A small servo motor in a robot's wrist drives a toothed belt and needs a mount that lets the belt be fitted and tensioned. The motor has a 38 mm square flange 6 mm thick, a Ø30 pilot 3 mm high, and four M3 × 10 screws on Ø45 that come from its own side. It hangs through a window 41 mm high in an aluminium casting. Round the window is a sunk seat, 58 mm along the belt and 72 mm across; it reaches 26 mm from the motor's nominal axis toward the belt's far pulley and 32 mm the other way. From the motor's nominal axis, four M4 threads lie 28 mm to either side, two level with it and two 20 mm behind it, away from the belt's far pulley. The motor must slide 1.3 mm toward that pulley and 2 mm away. The belt pulls with up to 150 N. The space is closed and dry; 300 a year.

The motor has to hang in a window and still slide, so I bridge the window with a flat plate that slides in the sunk seat and takes the motor with it. It is laser cut from S235, tapped, tumbled and zinc plated.

Four slots, 8.5 mm long for M4 screws, give 2 mm of travel each way, which covers both the fitting and the tensioning. Friction holds the setting. Even at 2 kN a screw it is 4 × 2,000 × 0.15 = 1,200 N, against a pull of 150 N.

The plate is 5 mm thick, so the M3 screws, which lose 6 mm in the motor's flange, get 4 mm of thread in steel, and the 3 mm pilot is fully housed. The Ø30.2 hole centres that pilot.

At 51 by 68 mm the plate spans the window and leaves 3 mm behind and 4 mm ahead in the seat to slide. The two corners toward the far pulley are cut off.

The part in build123d (millimetres):

```python
"""Flange motor plate."""

import math
from collections import namedtuple
from build123d import *

CLEARANCE = {3: 3.4, 4: 4.5, 5: 5.5, 6: 6.6, 8: 9, 10: 11}


def circle_of(pcd, count, start=0.0, at=(0, 0)):
    turns = [math.radians(start + 360 * k / count) for k in range(count)]
    return [(at[0] + pcd / 2 * math.cos(t), at[1] + pcd / 2 * math.sin(t)) for t in turns]


def corners_of(half_u, half_v, at=(0, 0)):
    return [(at[0] + a * half_u, at[1] + b * half_v) for a, b in ((1, 1), (-1, 1), (-1, -1), (1, -1))]


Servo = namedtuple("Servo", "frame notch flange body cap_d cap pilot pilot_h pcd screw shaft_d shaft key end_screw")
MOTOR_6 = Servo(38, 7, 6, 76, 28, 24, 30, 3, 45, 3, 8, 28, 3, 0)
MOTOR_PLATE = 5
PLATE_6_SCREWS = corners_of(10, 28, (-10, 0))


def outline(corners, plane=Plane.XY, lofted=False):
    """A face through corners (u, v, radius); sections of a loft are rounded by cubics."""
    stops = []
    for k, (u, v, r) in enumerate(corners):
        here = Vector(u, v)
        a, b = ((Vector(*corners[n % len(corners)][:2]) - here).normalized() for n in (k - 1, k + 1))
        half = math.radians(a.get_angle(b)) / 2
        stops.append((here + a * r / math.tan(half), here + (a + b).normalized() * (r / math.sin(half) - r), here + b * r / math.tan(half)))
    edges = []
    for corner, (start, middle, end), following in zip(corners, stops, stops[1:] + stops[:1]):
        if (end - start).length > 1e-6:
            corner = Vector(*corner[:2])
            edges.append(Edge.make_bezier(start, start + (corner - start) * 0.55, end + (corner - end) * 0.55, end) if lofted else Edge.make_three_point_arc(start, middle, end))
        edges.append(Edge.make_line(end, following[0]))
    return Face(Wire(edges)).transform_shape(plane.reverse_transform)


def oblong(width, height, upper, lower=None, at=(0, 0)):
    """Corners of a rectangle with its upper and lower corner radius."""
    return [(u, v, upper if v > at[1] or lower is None else lower) for u, v in corners_of(width / 2, height / 2, at)]


def symmetric(corners):
    """A closed outline from its half above the u axis."""
    return [*corners, *((u, -v, r) for u, v, r in reversed(corners))]


Slot = namedtuple("Slot", "name points width top floor")  # along an arc through three points
Blank = namedtuple("Blank", "thickness corners openings holes threads")  # corners: a polygon, a diameter or a Slot
SLOT_TRAVEL = 4  # of a motor plate, to tension its belt


def slots(spots, screw, along_u):
    size = (CLEARANCE[screw] + SLOT_TRAVEL, CLEARANCE[screw])
    return [oblong(*(size if along_u else size[::-1]), CLEARANCE[screw] / 2 - 0.05, at=spot) for spot in spots]


FLANGE_MOTOR_PLATE = Blank(MOTOR_PLATE, symmetric([(-29, 34, 4), (10, 34, 4), (22, 21, 4)]), slots(PLATE_6_SCREWS, 4, True), [(MOTOR_6.pilot + 0.2, [(0, 0)])], [(3, circle_of(MOTOR_6.pcd, 4, 45))])
blank = FLANGE_MOTOR_PLATE

with BuildPart() as sheet:
    with BuildSketch():
        if isinstance(blank.corners, list):
            add(outline(blank.corners))
        elif isinstance(blank.corners, Slot):
            SlotArc(Edge.make_three_point_arc(*blank.corners.points), blank.corners.width)
        else:
            Circle(blank.corners / 2)
        for opening in blank.openings:
            add(outline(opening), mode=Mode.SUBTRACT)
        for d, spots in blank.holes + blank.threads:
            with Locations(*spots):
                Circle(d / 2, mode=Mode.SUBTRACT)
    extrude(amount=blank.thickness, dir=(0, 0, 1))

result = sheet.part
```
